At the front of a rubber track, two discs turn together as one idler, one on each side of a fixed hub. They need a common axle that turns with them.

All distances are from the hub's middle, the same to both sides:
- 6202 bearings (15 x 35 x 11) in the hub, inner faces at 27.5, outer faces at 38.5. Their inner rings are about 21 mm across at the face.
- Discs with a 15 mm bore from 38.5 to 59, whose noses touch the inner rings. A washer with a 9 mm hole lies on each disc at 59.
- Each disc brings 1.93 kN across the axle at 57, when one side of the loaded vehicle lands on this idler with twice its weight.
- Discs come off for track changes.
- Splashed with mud and water; 240 axles a year.

The overhanging discs decide the strength. From the bearing's middle at 33 to the load at 57 is 24 mm, so 1.93 kN makes 46 N m. On the 15 mm seat that is 140 MPa, and it stays so up to the shoulder. C45 yields well above 300 MPa and turns cleanly; zinc plating keeps rust off.

Between the bearings the axle is 20 mm thick. The 2.5 mm step is a full shoulder for the inner ring and stays clear of the outer one.

Each end stops at 58.5, half a millimetre short of the disc's seat. The end screw therefore clamps washer, disc, inner ring and shoulder as one stack, and one M8 frees a disc. The threads are 20 mm deep. The piece is symmetrical, so it is turned on centres and cannot be fitted the wrong way round.

The part in build123d (millimetres):

```python
"""Idler axle."""

from functools import cache
from build123d import *

T6 = 6.35
EDGE = 0.5
END_FLOAT = 0.15  # at each of two bearings that face each other
PITCH = {3: 0.5, 5: 0.8, 6: 1, 8: 1.25, 10: 1.5, 12: 1.75}
CORE = {3: 2.5, 5: 4.2, 6: 5, 8: 6.8, 10: 8.5, 12: 10.2}
IDLER_E = 50
IDLER_WIDTH = 14
SMALL_BEARING = (15, 35, 11)
LAYER = 7.75
E_BOGIE = 16.5
E_NARROW, E_WIDE, E_CARRIER = (E_BOGIE + k * LAYER for k in (1, 2, 3))


def half_section(points):
    return Face(Wire.make_polygon([(r, 0, z) for r, z in points]))


def stepped(start, *steps, edge=EDGE):
    """Half section of a turned piece: (diameter, z where it ends) one after the other, outer edges chamfered."""
    points, z = [(0, start)], start
    for k, (d, end) in enumerate(steps):
        r, before, after = d / 2, steps[k - 1][0] / 2 if k else 0, steps[k + 1][0] / 2 if k + 1 < len(steps) else 0
        c = edge if end - z > 3 * edge else 0
        points += [(r - c, z), (r, z + c)] if c and r - before > 2 * c else [(r, z)]
        points += [(r, end - c), (r - c, end)] if c and r - after > 2 * c else [(r, end)]
        z = end
    return half_section(points + [(0, z)])


@cache
def tapped(d, depth):
    """A blind metric thread below z = 0, with its core hole and the drill's point."""
    r, deep = CORE[d] / 2, depth + 2 * PITCH[d]
    return Solid.revolve(half_section([(0, 0), (d / 2, 0), (d / 2, -depth), (r, -depth), (r, -deep), (0, -deep - 0.6 * r)]), 360, Axis.Z)


def ends(low, high):
    """The two end faces of a shaft, each looking outward."""
    return [Pos(0, 0, high), Pos(0, 0, low) * Rot(180, 0, 0)]


E_HUB = E_WIDE + T6
E_IDLER_FACE = IDLER_E + IDLER_WIDTH - 5


@cache
def make_idler_axle():
    seat, end = E_HUB - SMALL_BEARING[2] + END_FLOAT, E_IDLER_FACE - 0.5
    with BuildPart() as axle:
        revolve(stepped(-end, (SMALL_BEARING[0] - 0.02, -seat), (20, seat), (SMALL_BEARING[0] - 0.02, end)), Axis.Z)
        with Locations(*ends(-end, end)):
            add(tapped(8, 20), mode=Mode.SUBTRACT)
    return axle.part


result = make_idler_axle()
```
